A welding robot's column needs a last stop for its rotation. Two ribs under the turning column run against a rubber sleeve, and your part holds that sleeve up from the base.

Take the top of the base's boss as zero. The boss has a 20 mm H7 socket, 36 mm deep, and an M6 set screw enters it from the side 18 mm down. The sleeve is 30 mm outside, 17.5 mm inside and 34 mm long, and must stand from 56 to 90 mm up. The ribs cover everything above 61 mm.

In a runaway at full speed the arm brings 73 J. Boss and ribs stand about 8 kN, so the stop has to give before they do. It may be spoilt by this, but a fitter must be able to change it. 300 a year.

This post has to absorb energy, so it is left soft: C45 bar, turned and not hardened.

The shank is 19.96 mm thick and slides into the socket over its full 36 mm, where the set screw holds it. From the top of the boss to 50 mm up it is turned down to a neck of 18.5 mm, which leaves a 19.96 mm collar under the sleeve. Above 56 mm it steps down to 18 mm for the sleeve, which grips by its 17.5 mm bore and rests on the 1 mm shoulder.

The ribs first push at about 76 mm above the boss, but as the post leans away from them the load moves down to their lower ends, at 61 mm. Soft C45 work-hardens to some 430 MPa as it bends, so a plain 20 mm bar would give way at 20³ / 6 x 430 MPa = 570 N m, which is 7.5 kN at 76 mm but 9.3 kN at 61 mm. That is 1.3 kN over the 8 kN that the castings stand, so it wouldn't protect them. The neck gives way at 18.5³ / 6 x 430 MPa = 454 N m, or 7.4 kN at 61 mm, and bending 10 mm there takes up 74 J, just over the 73 J asked. A hardened post would pass a higher force into the boss first. After a runaway the fitter eases the set screw and fits a new post.

The part in CadQuery (millimetres):

```python
"""Stop post, upright on the Z axis; the top of the base's boss lies at Z = 104."""

import cadquery as cq

EDGE = 0.5                  # lead-in on turned edges
SLIP = 0.04                 # play of a pilot, taken off the spigot

STOP_D = 20
STOP_BOSS_Z = 104
STOP_SOCKET = 36
STOP_NECK_D, STOP_NECK = 18.5, 50       # bends at 7.4 kN, before boss and ribs give
STOP_TOP = 160
STOP_SLEEVE = 34

result = (
    cq.Workplane("XY", origin=(0, 0, STOP_BOSS_Z - STOP_SOCKET))
    .circle((STOP_D - SLIP) / 2).extrude(STOP_SOCKET)
    .faces(">Z").workplane().circle(STOP_NECK_D / 2).extrude(STOP_NECK)
    .faces(">Z").workplane().circle((STOP_D - SLIP) / 2).extrude(STOP_TOP - STOP_BOSS_Z - STOP_NECK)
    .faces(">Z").workplane().circle(18 / 2).extrude(STOP_SLEEVE)
    .faces("<Z or >Z").edges().chamfer(EDGE)
)
```
